- Bolts one side of a camera platform's base to a bench.
- Datum: the side beam's outer face, its underside and its mid length.
- The beam's face is flat and 25 mm high. Two M4 screws come out through it, 26 mm each side of the middle and 12.5 mm up, and reach 8 mm beyond the face.
- Bench: M5 threads 30.5 mm out from the face, 25.5 mm each side of the middle.
- Standing loose on rubber feet, the beam's underside is 3.5 mm above the bench. Bolting down must squeeze the feet by 0.8 mm and no more, at 230 N a foot, two feet to a wing.
- Spheres beside it leave 41 mm each side of the middle. It may reach 49 mm out.
- The stand is carried about, so needless mass counts.
- Indoor use; 100 pieces a year.

Squeezing two feet takes 460 N at 30.5 mm from the joint, or 14 N·m. The two M4 screws sit 12.5 mm above the bottom edge, so each sees about 14,000 / 12.5 / 2 = 560 N. That suits M4 in aluminium with 8 mm of thread engaged. I use the beam's full 25 mm height to keep this lever.

The block is 66 × 37.5 × 25 mm, milled from 6061-T6 flat bar, underside first, then anodised. Around each 5.5 mm bolt hole a 10 mm land stands 2.7 mm below the underside. It meets the bench after 3.5 − 2.7 = 0.8 mm, so the bolts then clamp metal and the feet are safe.

A pocket from below, 42 × 20 × 21 mm, takes out about 46 g and leaves a 4 mm roof. It stops 3 mm short of the M4 threads. Its 6 mm corners allow a stout cutter at that depth. The exposed top edges have a 1 mm chamfer.

The model, in CadQuery:

```python
"""Mounting wing. x along the side beam, y outward from it, z up from the underside."""

import cadquery as cq

PITCH = 132  # sphere centres, left to right and front to back
HALF = PITCH / 2
M4 = 4
M4_DRILL = 3.3
M5_CLEAR = 5.5
BASE_CAP_END = -21
FOOT_T = 5
M4_TAP, M4_DEPTH = 9.5, 12  # blind M4 holes
RAIL_BOTTOM = -22.5
SIDE_OUTER = -0.5
DECK = 2.5
BASE_Z = FOOT_T - BASE_CAP_END  # height of the lower spheres' centres
WING_OUTER, WING_L, WING_R, WING_CHAMFER = 103, 66, 4, 1
WING_W, WING_H = WING_OUTER - HALF - SIDE_OUTER, DECK - RAIL_BOTTOM
WING_SCREW_X = 26
WING_SCREW_Y = -10
WING_HOLE_X, WING_HOLE_Y = 25.5, 30.5  # for M5 bolts to a bench or rig
LAND_D, FOOT_SQUEEZE = 10, 0.8  # the bolts squeeze the feet so far, with 230 N each, and then clamp the lands
LAND_H = BASE_Z + RAIL_BOTTOM - FOOT_SQUEEZE
WING_POCKET_L, WING_POCKET_W, WING_POCKET_Y, WING_POCKET_DEPTH, WING_POCKET_R = 42, 20, 13.5, 21, 6


def tapped_hole(d, drill, tap_depth, drill_depth):
    """A blind tapped hole from z = 0 down."""
    return (
        cq.Workplane("XY")
        .circle(d / 2)
        .extrude(-tap_depth)
        .union(cq.Workplane("XY").circle(drill / 2).extrude(-drill_depth))
    )


hole = tapped_hole(M4, M4_DRILL, M4_TAP, M4_DEPTH).rotate((0, 0, 0), (1, 0, 0), 90)
bolts = [(-WING_HOLE_X, WING_HOLE_Y), (WING_HOLE_X, WING_HOLE_Y)]

pocket = (
    cq.Workplane("XY", origin=(0, WING_POCKET_Y, 0))
    .rect(WING_POCKET_L, WING_POCKET_W)
    .extrude(WING_POCKET_DEPTH)
    .edges("|Z")
    .fillet(WING_POCKET_R)
)
lands = cq.Workplane("XY").pushPoints(bolts).circle(LAND_D / 2).extrude(-LAND_H)

wing = (
    cq.Workplane("XY")
    .box(WING_L, WING_W, WING_H, centered=(True, False, False))
    .edges("|Z and >Y")
    .fillet(WING_R)
    .faces(">Z")
    .edges("not <Y")
    .chamfer(WING_CHAMFER)
    .cut(pocket)
    .union(lands)
    .copyWorkplane(cq.Workplane("XY", origin=(0, 0, WING_H)))
    .pushPoints(bolts)
    .hole(M5_CLEAR)
)
for side in (-1, 1):
    wing = wing.cut(hole.translate((side * WING_SCREW_X, 0, WING_SCREW_Y - RAIL_BOTTOM)))

result = wing
```
